- Covers the right half of a blue light band round the rear of a mobile robot.
- Datum: floor under the drive axle; x forward, y to the left. The band's middle is at z = 163.
- Skirt it sits on, seen from above: from x = −261.5 at y = 0, nearly straight to x = −257 at y = −135, then round the corner to x = −170 at y = −225.
- Lamp: a flexible LED strip 8 mm high and 1.5 mm thick, stuck to the skirt with 0.2 mm of adhesive under it, 1 W. It ends 7 mm short of both ends of the band.
- The band runs from the middle, where a left half meets it, to x = −187.
- Behind the robot, a bumper needs everything else to stay ahead of x = −266.
- 50 a year.

The lens has to follow a skirt that is almost flat, then turns a corner, and it has to hide a lamp under it. At 50 a year that double-curved channel isn't worth a mould, so it is printed in tinted clear resin, straight from the skirt's own surface.

It stands 4 mm off the skirt, which puts its rearmost point at x = −265.5, inside the bumper's limit. It is 14 mm high. The channel in its back is 9 mm high and leaves a front wall of 1.8 mm, so the strip has 0.5 mm of room in front, above and below.

What remains round the channel is a rim, 2.5 mm wide along the edges and 3 mm at the ends. It is the gluing face, held 0.2 mm off the skirt for the adhesive. At the middle the lens stops 0.25 mm short, to leave a fine joint.

The model, in CadQuery:

```python
"""Rear lens right."""

import math
import cadquery as cq

LEFT = (0, 1, 0)

HALF_WIDTH, CORNER, CROWN = 225, 90, 0.03
WALL = 3
HEM_Z = 58
SEAM = 1
BODY = [(-263, 20, -171, 20), (-261, 200, -170, 200), (-256, 424, -166, 424), (-248, 636, -160, 636), (-238, 803, -152, 795),
        (-229, 895, -147, 875), (-219, 938, -144, 912), (-201, 970, -139, 942), (-168, 1000, -124, 972), (-130, 1027, -103, 998),
        (-82, 1058, -64, 1031), (-34, 1090, -19, 1066), (24, 1126, 18, 1094), (63, 1135, 34, 1102), (92, 1128, 43, 1099),
        (109, 1100, 47, 1082), (115, 1050, 48, 1045), (115, 980, 48, 980), (115, 850, 47, 850), (113, 600, 44, 600),
        (111, 300, 42, 300), (110, 20, 42, 20)]
REAR_LIGHT_X = -187
REAR_LIGHT_Z = 163


def block(x0, x1, y0, y1, z0, z1):
    return cq.Workplane("XY").box(x1 - x0, y1 - y0, z1 - z0, centered=False).translate((x0, y0, z0))


def skin(inset=0):
    """The left half of the body, lofted from 25 beyond its middle plane out to the flank, inset under the outer face."""
    middle, flank = [cq.Vector(r[0], 0, r[1]) for r in BODY], [cq.Vector(r[2], 0, r[3]) for r in BODY]
    run = [sum((b - a).Length for a, b in zip(middle[:k], middle[1:])) for k in range(len(BODY))]
    spine = cq.Edge.makeSpline(middle, parameters=run)
    inward = [cq.Vector(LEFT).cross(spine.tangentAt(u, mode="parameter")) for u in run]
    last = math.radians(87)
    start = HALF_WIDTH - CORNER
    stations = [(y, 0) for y in (-25, 10, 45, 80, 110)] + [(start, last * k / 7) for k in range(8)]
    sections = []
    for y, turn in stations:
        rise = math.sin(turn) / math.sin(last)
        points = []
        for m, f, n in zip(middle, flank, inward):
            reach = f - m - n * (CROWN * HALF_WIDTH)
            lean = math.atan(reach.dot(n) * math.tan(turn) / CORNER)
            under = inset * (1 - rise * math.sin(lean)) / math.cos(lean)
            p = m + n * (CROWN * (y + CORNER * rise) + under) + reach * ((1 - math.cos(turn)) / (1 - math.cos(last)))
            points.append(cq.Vector(p.x, y + (CORNER - inset) * rise, m.z if m.z < HEM_Z else p.z))
        sections.append(cq.Wire.assembleEdges(
            [cq.Edge.makeSpline(points, parameters=run), cq.Edge.makeLine(points[-1], points[0])]))
    return cq.Solid.makeLoft(sections)


def layer(outer, inner, x0, x1, y0, y1, z0, z1):
    """The skin between two insets, within a box."""
    return cq.Workplane(obj=skin(outer)).intersect(block(x0, x1, y0, y1, z0, z1)).cut(cq.Workplane(obj=skin(inner)))


def rear_light(outer, inner, half, short):
    """A band round the skirt, short of both ends of the light."""
    return layer(outer, inner, -300, REAR_LIGHT_X - short, SEAM / 4 + short, 240, REAR_LIGHT_Z - half, REAR_LIGHT_Z + half)


def make_rear_lens_left():
    return (
        rear_light(-4, -0.2, 7, 0)
        .cut(rear_light(-2.2, WALL, 4.5, 3))  # channel for the LED strip
    )


result = make_rear_lens_left().mirror("XZ")
```
